- A flexible cover that keeps spills in a centrifuge's bowl from running down to the motor, which stands up through the bowl's floor.
- Datum: motor axis; z 0 is the bowl's inside floor.
- Motor neck: 90 mm across, from z 14 up to 70. Below it a shoulder 130 mm across, with a sensor lead lying on it up to z 16.6.
- The neck sways up to 3 mm to any side.
- Seat: a fixed plastic collar, 243.6 mm across, top at z 6, with a groove 1 mm deep from z 1 to 4. The bowl's floor begins just outside it.
- Buckets hang above, their feet at z 27.5, from a radius of 60 mm outward. As they swing out they dip to z 18.5, at a radius of 113 mm.
- A band clamp 7 mm wide is available for the neck.
- Ethanol, −20 °C to +40 °C. Fitted and removed from above. 600 a year.

It has to follow 3 mm of sway without pushing the motor back, so it is a thin rubber web that needs a firm grip at each end, moulded in EPDM, which takes ethanol and cold.

At the neck a sleeve 11 mm long has a bore of 88.1 mm, so it goes on stretched by 2%, and it is long enough for the 7 mm clamp.

The web is 2.5 mm thick. Its underside is at z 18, clear of the sensor lead, and its top at 20.5, 7 mm under the buckets. Between radii of about 72 and 91 mm it steps down 12 mm to the collar. That slope gives the web spare length, so sway bends it rather than stretching it. It also keeps the web 10 mm under the buckets where they dip.

At the outside a skirt fits over the collar, with a bead 0.8 mm high in the groove. Below the bead a thin lip spreads onto the bowl's floor. It is moulded 0.4 mm lower than the floor, so it presses down once the bead has snapped in.

The skirt's bore is 240 mm, so it goes onto the 243.6 mm collar stretched by 1.5%. A rubber moulding this wide can come out nearly 2 mm larger. With a bore of the collar's own size, that would free the bead and let spills under the lip; from 240 mm, it still leaves the bore at least 1.6 mm smaller than the collar.

The part in build123d (millimetres):

```python
"""Motor boot."""

from build123d import *

BOWL_HOLE = 122
SEAT_COLLAR = 6
NECK_R = 45


def outline(points):
    """A flat face through corners (u, v) or (u, v, radius)."""
    face = Face(Wire.make_polygon([p[:2] for p in points]))
    for u, v, radius in (p for p in points if len(p) == 3):
        face = face.fillet_2d(radius, [face.vertices().sort_by_distance((u, v, 0))[0]])
    return face if face.normal_at().Z > 0 else -face


SEAT_SPIGOT = BOWL_HOLE - 0.2
SKIRT_R = SEAT_SPIGOT - 1.8  # goes onto the collar stretched by 1.5%
BOOT = [(NECK_R - 0.95, 29), (NECK_R - 0.95, 18), (72, 18, 4), (90, SEAT_COLLAR, 6),
        *((SKIRT_R + r, z) for r, z in ((0, SEAT_COLLAR), (0, 4), (-0.8, 4), (-0.8, 2), (0, 1), (0, 0), (6, -0.4), (6, 1), (2.5, 2.5))),
        (SKIRT_R + 2.5, SEAT_COLLAR + 2.5, 2), (91, SEAT_COLLAR + 2.5, 4), (73, 20.5, 6), (NECK_R + 2.5, 20.5), (NECK_R + 2.5, 29)]
points = BOOT

with BuildPart() as part:
    with BuildSketch(Plane.XZ):
        add(outline(points))
    revolve(axis=Axis.Z)

result = part.part
```
